- Guards and grips the lead where it leaves a servo's metal case.
- Opening: 4.2 × 2.2 mm with R0.8 corners, through a floor 0.6 mm thick. Datum: middle of the opening, on the outer face.
- Lead: three cores side by side along the opening's length, each 1 mm across, threaded through before soldering.
- Pushed in from outside by hand. It must stay in when the lead is tugged.
- Inside, a wall stands 1.5 mm from the middle, across the short way, and a circuit board lies 2.3 mm above the floor.
- Outside, the case ends 3 mm from the middle, the same way.
- Dry use, 5,000 a year.

The grommet has to give way twice, once to enter the opening and once to squeeze the lead, so it is moulded in soft TPE. A small mould is reasonable for 5,000 a year.

A flange, 5 × 3.2 × 1 mm, covers the opening's edge by 0.4 to 0.5 mm and stops the push. The neck fills the opening and matches the 0.6 mm floor. Above it a barb stands out 0.3 mm all round and tapers back to the neck's size over 0.7 mm. The taper leads it in, and the square underside holds it. At 1.4 mm from the middle the barb just clears the inner wall.

The lead runs through a slot 3 mm long and 0.8 mm wide. The cores are 1 mm thick, so the slot pinches them by 0.2 mm and takes tugs before they reach the solder.

CAD program (FreeCAD, mm):

```python
"""Grommet. The origin lies in the base of the case: flange below, neck and barb above."""

import FreeCAD as App
import Part
from FreeCAD import Vector

BASE_Z = 3.3
FLOOR_Z = 3.9
CORE_D = 1
GROMMET_W, GROMMET_L, GROMMET_H, GROMMET_R, GROMMET_SEAM = 5, 3.2, 1, 0.4, 0.12
GROMMET_NECK_W, GROMMET_NECK_L, GROMMET_NECK_R = 4.2, 2.2, 0.8
GROMMET_BARB, GROMMET_BARB_H = 0.3, 0.7
GROMMET_SLOT_L, GROMMET_SLOT_W = 3 * CORE_D, 0.8 * CORE_D  # grips the lead


def rounded_rectangle(w, l, r, z):
    x, y = w / 2, l / 2
    k = r * (1 - 0.5 ** 0.5)  # from the sharp corner to the middle of the arc
    return Part.Wire([
        Part.LineSegment(Vector(r - x, -y, z), Vector(x - r, -y, z)).toShape(),
        Part.Arc(Vector(x - r, -y, z), Vector(x - k, k - y, z), Vector(x, r - y, z)).toShape(),
        Part.LineSegment(Vector(x, r - y, z), Vector(x, y - r, z)).toShape(),
        Part.Arc(Vector(x, y - r, z), Vector(x - k, y - k, z), Vector(x - r, y, z)).toShape(),
        Part.LineSegment(Vector(x - r, y, z), Vector(r - x, y, z)).toShape(),
        Part.Arc(Vector(r - x, y, z), Vector(k - x, y - k, z), Vector(-x, y - r, z)).toShape(),
        Part.LineSegment(Vector(-x, y - r, z), Vector(-x, r - y, z)).toShape(),
        Part.Arc(Vector(-x, r - y, z), Vector(k - x, k - y, z), Vector(r - x, -y, z)).toShape(),
    ])


def slot(l, w, z):
    x, r = (l - w) / 2, w / 2
    return Part.Wire([
        Part.LineSegment(Vector(-x, -r, z), Vector(x, -r, z)).toShape(),
        Part.Arc(Vector(x, -r, z), Vector(x + r, 0, z), Vector(x, r, z)).toShape(),
        Part.LineSegment(Vector(x, r, z), Vector(-x, r, z)).toShape(),
        Part.Arc(Vector(-x, r, z), Vector(-x - r, 0, z), Vector(-x, -r, z)).toShape(),
    ])


neck_h = FLOOR_Z - BASE_Z
flange = Part.Face(rounded_rectangle(GROMMET_W, GROMMET_L, GROMMET_R, -GROMMET_H)).extrude(Vector(0, 0, GROMMET_H))
bottom = [e for e in flange.Edges if abs(e.CenterOfMass.z + GROMMET_H) < 1e-4]
flange = flange.makeFillet(GROMMET_R / 2, bottom)
neck = Part.Face(rounded_rectangle(GROMMET_NECK_W, GROMMET_NECK_L, GROMMET_NECK_R, 0)).extrude(Vector(0, 0, neck_h))
barb = Part.makeLoft([
    rounded_rectangle(GROMMET_NECK_W + 2 * GROMMET_BARB, GROMMET_NECK_L + 2 * GROMMET_BARB, GROMMET_NECK_R + GROMMET_BARB, neck_h),
    rounded_rectangle(GROMMET_NECK_W, GROMMET_NECK_L, GROMMET_NECK_R, neck_h + GROMMET_BARB_H),
], True)
grommet = flange.fuse(neck).fuse(barb).removeSplitter()
grommet = grommet.cut(Part.Face(slot(GROMMET_SLOT_L, GROMMET_SLOT_W, -BASE_Z)).extrude(Vector(0, 0, 2 * BASE_Z)))

# Seam along the row of wires, across the flange and up its ends
seam = Part.makeBox(GROMMET_W, GROMMET_SEAM, GROMMET_SEAM, Vector(-GROMMET_W / 2, -GROMMET_SEAM / 2, -GROMMET_SEAM / 2))
seam = seam.rotated(Vector(0, 0, 0), Vector(1, 0, 0), 45)
grommet = grommet.cut(seam.translated(Vector(0, 0, -GROMMET_H)))
end_seam = Part.makeBox(GROMMET_SEAM, GROMMET_SEAM, GROMMET_H, Vector(-GROMMET_SEAM / 2, -GROMMET_SEAM / 2, -GROMMET_H))
end_seam = end_seam.rotated(Vector(0, 0, 0), Vector(0, 0, 1), 45)
for x in (-GROMMET_W / 2, GROMMET_W / 2):
    grommet = grommet.cut(end_seam.translated(Vector(x, 0, 0)))

result = grommet.removeSplitter()
Part.show(result)
```
